The lower terminal of each pole in a 40.5 kV indoor vacuum circuit breaker needs a block that takes 1,250 A, and 25 kA for 4 s, from a flexible link to a round arm, while the moving contact's 30 mm stem slides 18 mm through it. Measured up from the link's face, the 36 mm arm lies level at 28 mm, its end 24 mm from the stem's axis, and a plastic stem guide sits at 56 mm, keyed by two 4 mm dowels 23.5 mm either side of the axis, square to the arm. The link's two pads reach 42 mm from the axis, and their four M8 screws, at ±27 mm across the arm and ±14 mm along it, reach 17 mm past the link; the block is cast into a resin column 178 mm across, and 3,000 are needed a year.

Current has to turn from two screwed pads into one arm, round a moving stem, so I make a thick copper ring. It is turned from ETP copper, which conducts well, and silvered once the arm is brazed in.

- **Outside, 98 mm:** its flat face covers the pads with 4 mm to spare, and the ring gives the arm a socket 25 mm deep at its middle.
- **Bore, 37 mm:** the stem keeps 3.5 mm of air all round, and 5.5 mm of copper remains behind the arm's socket.
- **Section:** half the current comes from the pad on the far side and flows round the bore. It has 2 x 30.5 x 56 = 3,400 mm², or 0.2 A/mm².
- **Threads:** copper is soft, so the M8 threads are cut 21 mm deep and the screws hold over two diameters.
- **Dowel holes:** 7.5 mm deep, with 3 mm of wall towards the bore.
- **Outer edges:** rounded to 3 mm, because a sharp edge would crowd the field and could start a crack in the resin.

The part in FreeCAD (millimetres):

```python
"""Lower hub."""

import FreeCAD as App
import Part
from FreeCAD import Vector

DOWEL_FIT = 0.02  # holes for hard dowels are so much under
EDGE = 0.5
COARSE = {3: (0.5, 2.5), 4: (0.7, 3.3), 5: (0.8, 4.2), 6: (1, 5), 8: (1.25, 6.8), 12: (1.75, 10.2), 16: (2, 14), 18: (2.5, 15.5)}  # ISO 261: pitch, core drill
TERMINAL_Z = (355, 695)
ARM_D = 36
ARM_Y0 = 24
LOWER_HUB_D, LOWER_HUB_Z, LOWER_HUB_BORE, LOWER_HUB_THREAD = 98, (327, 383), 37, 21
GUIDE_DOWELS, GUIDE_DOWEL_D, GUIDE_PILOT_D, GUIDE_DOWEL_DEPTH = [(x, 0) for x in (-23.5, 23.5)], 4, 3.8, 7.5  # they key the guide to the lower hub
FLEX_SCREWS = [(x, y) for x in (-27, 27) for y in (-14, 14)]


def drill(part, d, way, depth, *places):
    for place in places:
        part = part.cut(Part.makeCylinder(d / 2, depth, Vector(*place), Vector(*way)))
    return part


def rims(part, d):
    """The round edges of diameter d of a turned piece."""
    return [e for e in part.Edges if isinstance(e.Curve, Part.Circle) and abs(2 * e.Curve.Radius - d) < 0.15]


def bored(part, d, z0, z1, size=EDGE):
    """A bore along z with a lead-in at each mouth."""
    part = part.cut(Part.makeCylinder(d / 2, z1 - z0, Vector(0, 0, z0)))
    return part.makeChamfer(size, rims(part, d))


def tapped(part, d, depth, *places):
    """Blind threads, up from z = 0: a countersunk mouth, and a core hole three pitches deeper that ends in the drill's point."""
    pitch, core = COARSE[d]
    floor = depth + 3 * pitch
    for x, y in places:
        part = part.cut(Part.makeCone(d / 2 + EDGE, d / 2, EDGE, Vector(x, y, 0)))
        part = part.cut(Part.makeCylinder(d / 2, depth, Vector(x, y, 0)))
        part = part.cut(Part.makeCylinder(core / 2, floor, Vector(x, y, 0)))
        part = part.cut(Part.makeCone(core / 2, 0, 0.3 * core, Vector(x, y, floor)))
    return part


low, high = LOWER_HUB_Z
hub = Part.makeCylinder(LOWER_HUB_D / 2, high - low)
hub = hub.makeFillet(3, rims(hub, LOWER_HUB_D))
hub = bored(hub, LOWER_HUB_BORE, 0, high - low)
hub = drill(hub, ARM_D, (0, 1, 0), LOWER_HUB_D, (0, ARM_Y0, TERMINAL_Z[0] - low))
hub = tapped(hub, 8, LOWER_HUB_THREAD, *FLEX_SCREWS)
seats = [(x, y, high - low) for x, y in GUIDE_DOWELS]
hub = drill(hub, GUIDE_DOWEL_D - DOWEL_FIT, (0, 0, -1), GUIDE_DOWEL_DEPTH, *seats)
hub = drill(hub, GUIDE_PILOT_D, (0, 0, -1), GUIDE_DOWEL_DEPTH + 1, *seats)

result = hub
Part.show(result)
```
